Two identical gears stand in series between a toy's motor and its wheel. Each takes its drive from a 9-tooth pinion and drives a 27-tooth wheel, slowing the motion 3:1 at each mesh.

- Each turns on a fixed steel pin, 1.2 mm thick, with 4.7 mm between end faces. Heights below are from 0.15 mm above the lower face.
- All teeth: module 0.4, pressure angle 25 degrees, centres 7.22 mm apart. Pinions are shifted +0.2, wheels -0.2.
- In one place the driven wheel lies at 0.1 to 2.5 mm, and the driving pinion at 1.8 to 4.9. In the other they lie at 1.3 to 2.5 and 1.95 to 4.25.
- Speeds: about 1,400 and 4,300 rpm, both ways, greased.
- Worst shock, when the toy hits a wall: 33 N on the small teeth, 11 N on the large.
- 600,000 a year.

One shape has to suit both places, so the heights decide it. The driven wheels end at 2.5 mm, and both driving pinions cover the band from 3.1 to 4.25. The small teeth therefore run from 0 to 3.1 mm and the large ones from 3.1 to 4.3, which leaves 0.6 mm between passing wheels. With a thin hub the gear is 4.4 mm high and has 0.3 mm of end play.

It is moulded in acetal, which runs well on steel. Both rows of teeth lie in the same half of the mould, so they stay true to each other. The 9 small teeth are shifted by +0.2, which just avoids undercutting at 25 degrees. They take the 33 N over up to 2.4 mm of width; the large teeth see a third of it, and 1.2 mm is enough.

The bore is 1.26 mm, for 0.06 mm of play. The web on top is sunk by 0.3 mm, to give the gate's mark more room.

CAD program (build123d, mm):

```python
"""Compound gear."""

import math
from build123d import *

LEAD = 0.3  # lead-in chamfer unless told; this gear's bore has 0.15
MODULE, PINION_Z, WHEEL_Z = 0.4, 9, 27
PRESSURE_ANGLE, SHIFT, BACKLASH = 25, 0.2, 0.08
PINION_TIP_R, WHEEL_TIP_R = 2.27, 5.72
ROOT_RISE = 0.18  # the round root meets the flank this far above its bottom, or at the base circle
WHEEL_W = 1.2
GEAR_HUB_D = 2.6
GEAR_HUB_H = 0.1
OUTPUT_W = 2.4  # width of the wider driven wheel, which takes the shock when the toy hits a wall
WEB_R = 3.6
WEB_SUNK = 0.3
GEAR_GAP = 0.6
GEAR_PLAY = 0.06
PIN_D = 1.2
DOWN = (Align.CENTER, Align.CENTER, Align.MAX)


def polar(r, angle, about=(0, 0)):
    return about[0] + r * math.cos(math.radians(angle)), about[1] + r * math.sin(math.radians(angle))


def level(z):
    return Plane.XY.offset(z)


COMPOUND_PINION_W = GEAR_HUB_H + OUTPUT_W + GEAR_GAP
GEAR_H = COMPOUND_PINION_W + WHEEL_W + GEAR_HUB_H


def bore(at, d, mouth, floor, lead=LEAD, draft=0):
    """A hole along Z, with a lead-in at its mouth; d holds at half its depth."""
    way, lean = math.copysign(1, floor - mouth), abs(floor - mouth) / 2 * math.tan(math.radians(draft))
    with BuildPart() as p:
        with BuildSketch(Plane.XZ):
            Polygon((0, mouth), (d / 2 + lean + lead, mouth), (d / 2 + lean, mouth + way * lead), (d / 2 - lean, floor), (0, floor), align=None)
        revolve(axis=Axis.Z)
    return Pos(*at) * p.part


def gear_outline(teeth, shift, tip_r, backlash=0.0):
    """Involute teeth with full round roots, the first on +X."""
    pitch_r, pressure = MODULE * teeth / 2, math.radians(PRESSURE_ANGLE)
    base_r, root_r = pitch_r * math.cos(pressure), pitch_r + MODULE * (shift - 1.25)
    involute = lambda a: math.tan(a) - a
    thick = MODULE * (math.pi / 2 + 2 * shift * math.tan(pressure)) - backlash
    half = lambda r: math.degrees(thick / 2 / pitch_r + involute(pressure) - involute(math.acos(min(1, base_r / r))))
    foot_r = max(base_r, root_r + ROOT_RISE)
    radii = [foot_r + (tip_r - foot_r) * k / 2 for k in range(3)]
    with BuildSketch() as s:
        with BuildLine():
            for a in (360 * k / teeth for k in range(teeth)):
                for side in (-1, 1):
                    ThreePointArc(*[polar(r, a + side * half(r)) for r in radii])
                Line(polar(tip_r, a - half(tip_r)), polar(tip_r, a + half(tip_r)))
                ThreePointArc(polar(foot_r, a + half(foot_r)), polar(root_r, a + 180 / teeth), polar(foot_r, a + 360 / teeth - half(foot_r)))
        make_face()
    return s.sketch


def pinion_outline():
    return gear_outline(PINION_Z, SHIFT, PINION_TIP_R)


def wheel_outline():
    return gear_outline(WHEEL_Z, -SHIFT, WHEEL_TIP_R, BACKLASH)


with BuildPart() as p:
    extrude(pinion_outline(), COMPOUND_PINION_W, dir=(0, 0, 1))
    extrude(Pos(0, 0, COMPOUND_PINION_W) * wheel_outline(), WHEEL_W, dir=(0, 0, 1))
    with Locations((0, 0, GEAR_H)):
        Cylinder(GEAR_HUB_D / 2, WHEEL_W, align=DOWN)
    with BuildSketch(level(COMPOUND_PINION_W + WHEEL_W)):
        Circle(WEB_R)
        Circle(GEAR_HUB_D / 2, mode=Mode.SUBTRACT)
    extrude(amount=-WEB_SUNK, taper=15, mode=Mode.SUBTRACT)
    add(bore((0, 0), PIN_D + GEAR_PLAY, 0, GEAR_H, 0.15), mode=Mode.SUBTRACT)

result = p.part
```
